Design the latch that holds back a breaker's spring-loaded cradle until a trip bar releases it. Positions are from its pivot, in mm: y toward the cradle, z toward the front.

- Pivot: a 4 mm pin between side plates 23.6 apart.
- Cradle: 2 thick, on the middle plane. Its nose pushes forward with about 70 N at y 7.5, z 20, and reaches back to y 6.
- Trip bar: two sears, 3.2 wide and 3.6 either side of the middle, block the latch at y 6. They must overlap it by 0.8 below z 20.8. Their lips, moulded 0.8 lower, reach 2 further; the return spring, which bears on the trip bar, holds them up against the same edge.
- Return spring: 3.5 inside diameter, pressing toward the cradle at z 27.5.
- A moving braid, 4.5 across, passes 8.2 to one side of the middle, its underside at about z 29.
- 10,000 operations, greased.
- 60,000 a year.

Cradle and sears all meet this part at z 20, so one edge should serve them both. That edge is the top of a window, 13 x 11 mm, which takes the cradle's nose and the lips of both sears. It is ground after hardening, since the cradle slides off it at each trip. The 0.8 mm overlap does not depend on its height: the lips rest against it, so the step moulded on the sears alone sets the overlap.

The latch is stamped from 1.5 mm DC01 and bent to a U. Its two ears ride on the pivot pin in 4.15 mm holes. At 23.2 mm over the ears it has 0.2 mm to each side plate, which keeps the window square to the sears. Case hardening 0.3 mm deep, to 56 HRC, leaves a tough core.

The plate is 18 mm wide up to z 23, with 2.5 mm strips beside the window. Above that it narrows to 8 mm, because the full width would stand in the braid's way. A half-sheared 3 mm peg on this head seats the spring.

The part in CadQuery (millimetres):

```python
"""Latch."""

from math import radians, tan
import cadquery as cq

SHEET = 1.5
BEND_R = 1
PLAY = 0.15
SPACER_D = 4
END_PLAY = 0.2
FRAME_W = 23.6
CRADLE_PIVOT = cq.Vector(101, 45)
LATCH_PIVOT = cq.Vector(49.5, 20)
CRADLE_TIP = cq.Vector(-45.5, -5.4)
LATCH_FACE = 7.5
LATCH_W = 18
LATCH_H = 30.5
LATCH_EAR = 4.5
LATCH_WINDOW = (13, 11)
LATCH_HEAD_W, LATCH_SHOULDER = 8, 23  # the centre braid passes beside the head
LATCH_SLOPE = 15  # the cradle pushes the freed latch aside at a friction of up to 0.6
LATCH_SPRING_Z = 47.5
SEAT_H = 0.7
LATCH_SEAT_D = 3

LATCH_SPAN = CRADLE_PIVOT - LATCH_PIVOT
LATCH_EDGE = (LATCH_SPAN + CRADLE_TIP).y + SHEET * tan(radians(LATCH_SLOPE))


def bent_block(width, back, radius):
    """A block from the ends of the ears to the back, with its two back corners rounded."""
    return (
        cq.Workplane("XY")
        .box(width, back + LATCH_EAR, 2 * LATCH_EAR)
        .translate((0, (back - LATCH_EAR) / 2, 0))
        .edges("|Z and >Y")
        .fillet(radius)
    )


# Strip with two square bends, and the pivot hole through its ears
width = FRAME_W - 2 * END_PLAY
latch = (
    bent_block(width, LATCH_FACE, BEND_R + SHEET)
    .cut(bent_block(width - 2 * SHEET, LATCH_FACE - SHEET, BEND_R))
    .edges("|X and <Y")
    .fillet(4)
)
latch = latch.cut(
    cq.Workplane("YZ").circle((SPACER_D + PLAY) / 2).extrude(FRAME_W / 2, both=True)
)

# Plate with its head and window
face = cq.Workplane("XZ", origin=(0, LATCH_FACE, 0))
plate = (
    face.center(0, LATCH_SHOULDER / 2)
    .rect(LATCH_W, LATCH_SHOULDER)
    .extrude(SHEET)
    .union(
        face.center(0, (LATCH_H + 1) / 2)
        .rect(LATCH_HEAD_W, LATCH_H + 1)
        .extrude(SHEET)
    )
    .cut(
        face.center(0, LATCH_EDGE - LATCH_WINDOW[1] / 2)
        .rect(*LATCH_WINDOW)
        .extrude(SHEET)
    )
    .edges("|Y")
    .fillet(1)
)
latch = latch.union(plate)

# A half-sheared peg that seats the spring
seat = face.center(0, LATCH_SPRING_Z - LATCH_PIVOT.y).circle(LATCH_SEAT_D / 2).extrude(SEAT_H)
latch = latch.union(seat.translate((0, -SHEET, 0))).cut(seat)

result = latch
```
